- Housing of a right-angle vacuum valve, with the seat for its moving plate.
- Datum: crossing of the port axes; +z is the axial port, −x the side port.
- Both ports: ISO 2861 KF25 flange, face 50 mm from the datum.
- Plate: 33.8 mm across, O-ring centred on 28.5 mm; its face is at z = 22 shut and z = 13 open. It enters from below.
- Bonnet ring below: 44.4 mm flange with its top at z = −22, 37.9 mm spigot up to z = −20, and a 38 × 1.5 O-ring round the spigot.
- Four M4 screws at x, y = ±19 reach 7.8 mm above z = −22.
- A coil and plug stand beyond x = 26.5.
- Inside: 10⁻⁸ mbar to 5 bar absolute, baked at 150 °C. Gas should pass freely.
- Each neck bears 3 N m. Light weight matters.
- 5,000 a year.

Weight and vacuum point to wrought aluminium, 6063-T6, without a casting's pores. At 5,000 a year an extrusion die pays: the bar's rib becomes the side neck, and both necks are turned.

The necks are 28 mm outside and 25 bore. At 3 N m they see 3.8 MPa, and there are 20 mm behind each flange for tool and clamp.

The chamber is 44 mm across, leaving 623 mm² round the plate against the port's 491. That leaves 2 mm walls in a 48 mm square. The side port opens from 25 to 33 mm across where it meets the chamber.

The mouth is 38 mm, so the plate passes and the spigot centres with 0.1 mm play. A step 1.15 mm deep squeezes the 1.5 mm cord by 23%, and the face outside it lands on the bonnet ring. The seat is a flat floor with its port edge broken 0.3 mm. M4 threads run 10 mm deep, outside the seal.

The part in CadQuery (millimetres):

```python
"""Body."""

import math
import cadquery as cq


def tan(degrees):
    return math.tan(math.radians(degrees))


SIDE, CORNER_R, EDGE = 48, 5, 0.4
BODY_H = 47
HALF = SIDE / 2
BREAK = 0.3  # on turned edges
KF_D, KF_RIM, KF_TAPER, KF_RECESS_D, KF_RECESS_H, KF_REACH = 40, 3, 15, 26.2, 2.5, 50
NECK_D, PORT_D, ROOT_R, THROAT_R = 28, 25, 2, 1
KF_LEDGE_BREAK = 0.2  # where the recess's narrow floor meets the port
KF_BACK = KF_REACH - KF_RIM - (KF_D - NECK_D) / 2 * tan(KF_TAPER)
MOUTH = -22
TOP = MOUTH + BODY_H
PAD, PAD_FLANK = HALF + 1, 20  # raised face under the side neck, and the slope of its flanks
SEAT = TOP - 3
MOUTH_D, MOUTH_L, CHAMBER_D, SEAT_LAND = 38, 3, 44, 0.5  # more than the port's area is free round the plate
CHAMBER_RAMP = (CHAMBER_D - MOUTH_D) / 2
FLARE_D, FLARE_FROM, FLARE_TO = 33, 22.5, 14  # the side port widens into the chamber
STEP_D, STEP_H = 42.2, 1.15  # this depth alone squeezes the bonnet O-ring 23%
BOLT_PITCH = 38
BOLT_TAP = 10
BOLT_DRILL = 12
TAP_DRILL = {2: 1.6, 3: 2.5, 4: 3.3, 6: 5}
BOLTS = [(x * BOLT_PITCH / 2, y * BOLT_PITCH / 2) for x, y in ((1, 1), (-1, 1), (-1, -1), (1, -1))]
PORT_BORE = [(KF_RECESS_D / 2 + BREAK, KF_REACH), (KF_RECESS_D / 2, KF_REACH - BREAK), (KF_RECESS_D / 2, KF_REACH - KF_RECESS_H),
             (PORT_D / 2 + KF_LEDGE_BREAK, KF_REACH - KF_RECESS_H), (PORT_D / 2, KF_REACH - KF_RECESS_H - KF_LEDGE_BREAK)]
FLARE = [(PORT_D / 2, FLARE_FROM), (FLARE_D / 2, FLARE_FROM - (FLARE_D - PORT_D) / 2), (FLARE_D / 2, FLARE_TO)]
MOUTH_BORE = [(STEP_D / 2, MOUTH), (STEP_D / 2, MOUTH + STEP_H), (MOUTH_D / 2, MOUTH + STEP_H)]
CHAMBER = [(MOUTH_D / 2, MOUTH + MOUTH_L), (CHAMBER_D / 2, MOUTH + MOUTH_L + CHAMBER_RAMP),
           (CHAMBER_D / 2, SEAT - SEAT_LAND), (MOUTH_D / 2, SEAT - SEAT_LAND), (MOUTH_D / 2, SEAT)]
SEAT_EDGE = [(PORT_D / 2 + BREAK, SEAT), (PORT_D / 2, SEAT + BREAK)]


def turned(contour):
    """The solid between a contour and the z axis."""
    points = [(0, contour[0][1]), *contour, (0, contour[-1][1])]
    return cq.Workplane("XZ").polyline(points).close().revolve(360, (0, 0, 0), (0, 1, 0))


def tapped(thread, thread_depth, depth):
    """The room of a blind tapped hole down from z = 0, with the drill's 140 degree point."""
    d = TAP_DRILL[thread]
    points = [(0, 0), (thread / 2, 0), (thread / 2, -thread_depth), (d / 2, -thread_depth),
              (d / 2, -depth), (0, -depth - d / 2 * tan(20))]
    return cq.Workplane("XZ").polyline(points).close().revolve(360, (0, 0, 0), (0, 1, 0))


def pad_flank(x):
    """Half the pad's width at x from the axis: its flank is tangent to the body's corner."""
    slope = math.radians(PAD_FLANK)
    return HALF - CORNER_R + CORNER_R / math.sin(slope) - (x - HALF + CORNER_R) / math.tan(slope)


def neck(root):
    """A neck along z, from the body's face at root to its KF25 flange."""
    points = [(0, root - 1), (NECK_D / 2 + ROOT_R + 0.5, root - 1), (NECK_D / 2 + ROOT_R + 0.5, root), (NECK_D / 2, root),
              (NECK_D / 2, KF_BACK), (KF_D / 2, KF_REACH - KF_RIM), (KF_D / 2, KF_REACH - BREAK),
              (KF_D / 2 - BREAK, KF_REACH), (0, KF_REACH)]
    section = cq.Sketch().polygon(points + points[:1])
    for x, z, radius in ((NECK_D / 2, root, ROOT_R), (NECK_D / 2, KF_BACK, THROAT_R), (KF_D / 2, KF_REACH - KF_RIM, BREAK)):
        section = section.vertices(cq.selectors.NearestToPointSelector((x, z, 0))).fillet(radius).reset()
    return cq.Workplane("XZ").placeSketch(section).revolve(360, (0, 0, 0), (0, 1, 0))


# one 45 degree bevel runs round each end and out through the pad
bevels = (
    cq.Workplane("XY", origin=(0, 0, MOUTH))
    .box(SIDE + 4, SIDE + 4, BODY_H, centered=(True, True, False))
    .edges("|Z").fillet(CORNER_R + 2)
    .faces("|Z").edges().chamfer(2 + EDGE)
)

shoulder = HALF - CORNER_R + CORNER_R * tan(45 - PAD_FLANK / 2)
body = (
    cq.Workplane("XY", origin=(0, 0, MOUTH))
    .polyline([(HALF, -HALF), (HALF, HALF), (-shoulder, HALF), (-PAD, pad_flank(PAD)), (-PAD, -pad_flank(PAD)), (-shoulder, -HALF)])
    .close()
    .extrude(BODY_H)
    .edges("|Z and (not <X)").fillet(CORNER_R)
    .intersect(bevels)
)
for angle, root, inside in ((0, TOP, [(PORT_D / 2, 0)]), (-90, PAD, FLARE)):
    body = body.union(neck(root).rotate((0, 0, 0), (0, 1, 0), angle))
    body = body.cut(turned(PORT_BORE + inside).rotate((0, 0, 0), (0, 1, 0), angle))
body = body.cut(turned(MOUTH_BORE + CHAMBER + SEAT_EDGE))  # its floor is the seat

bolt_hole = tapped(4, BOLT_TAP, BOLT_DRILL).rotate((0, 0, 0), (1, 0, 0), 180)
for x, y in BOLTS:
    body = body.cut(bolt_hole.translate((x, y, MOUTH)))

result = body
```
